- Closes a switchgear cabinet below and fastens it to the stand it travels on.
- Datum: the middle of the cabinet, which is 660 wide and 420 deep outside. Its walls are welded onto this part.
- Two rails of the stand, 40 wide, lie underneath at 190 before and behind the middle. Each has screw holes for M8 at 220 left and right.
- Seven cable glands M32 go down through it. Their nuts are 47 across corners, and their threads 14 long, of which the nut takes 7.
- An earth stud M6 is welded on inside.
- The cabinet weighs 70 kg and may be braked at 20 m/s².
- 100 a year.

A flat S235 plate, laser-cut to 660 by 420, needs no folding and gives the thin walls something solid to be welded to. At 4 thick it carries the cabinet on four M8 in 9 mm holes, and with the nut it takes 11 of a gland's 14 of thread.

The glands stand in one row, 110 behind the middle. There the nuts end 36 short of the rear rail, so a spanner gets round them. They are 60 apart, which leaves 13 between nuts and 27 of plate between the 32.5 holes. The row is shifted 30 to the right of the middle.

The model, in CadQuery:

```python
"""Cabinet floor."""

import cadquery as cq

STAND_L = 660
STAND_W = 420
POST = 40
STAND_SCREW_X = 220
CAB_L = STAND_L
CAB_W = STAND_W
CAB_R = 2
LID_T = 4
CAB_GLAND_D, CAB_GLANDS = 32, [(-30 + 60 * k, 110) for k in (0, 1, 2, 3, 4, -1, -2)]  # M32 glands in the floor
PANEL_PLAY = 0.5
CLEAR = {3: 3.4, 4: 4.5, 5: 5.5, 6: 6.6, 8: 9, 10: 11, 12: 13.5, 16: 18}


floor = (
    cq.Workplane("XY")
    .box(CAB_L, CAB_W, LID_T, centered=(True, True, False))
    .edges("|Z")
    .fillet(CAB_R)
    .faces(">Z")
    .workplane(origin=(0, 0, LID_T))
    .rarray(2 * STAND_SCREW_X, STAND_W - POST, 2, 2)
    .hole(CLEAR[8])
    .pushPoints(CAB_GLANDS)
    .hole(CAB_GLAND_D + PANEL_PLAY)
)

result = floor
```
